When the current stops, a solenoid's armature must drop at once and not cling to the fixed core. This part sits between them. The datum is the core's flat pole face: 5.3 mm across, inside the 0.1 mm chamfer of the 5.5 mm pole, with a 1.2 mm vent hole in its middle that has to stay open.

The armature is 5.4 mm across and rests 0.30 mm from that face, give or take 0.10 mm. It needs at least 0.15 mm of travel to open its valve. A small spring, 1.8 mm outside and 1.4 mm inside, presses toward the core with 0.67 N through the middle of the armature. The surrounding bore is 5.7 mm. The hot coil pulls with 1.2 N. It makes 40 strokes a minute in dry air beside a warm coil. Make 1,000 a year.

A non-magnetic layer keeps a gap in the flux path, so the pull falls away with the current. It has to be thin, because every hundredth comes off the armature's travel. PET film of 0.05 mm leaves 0.25 mm of the 0.30 mm, and the needed 0.15 mm at the smallest gap.

I cut it by laser as a flat washer, which needs no tool at this volume. The outside is 5.5 mm, like the pole, and clears the 5.7 mm bore. The hole is 1.2 mm and leaves the vent open. It is smaller than the spring's 1.4 mm inside, so the whole end coil rests on the film and holds it against the core without glue.

CAD program (CadQuery, mm):

```python
"""Residual shim. Keeps a residual gap, so that the armature drops when the current stops. The spring holds it on the core. z = 0 is its face toward the armature; the core's pole face is at z = 0.05."""

import cadquery as cq

POLE_BORE = 5.5
SHIM_D = POLE_BORE
SHIM_T = 0.05
CORE_VENT = 1.2

result = cq.Workplane("XY").circle(SHIM_D / 2).circle(CORE_VENT / 2).extrude(SHIM_T)
```
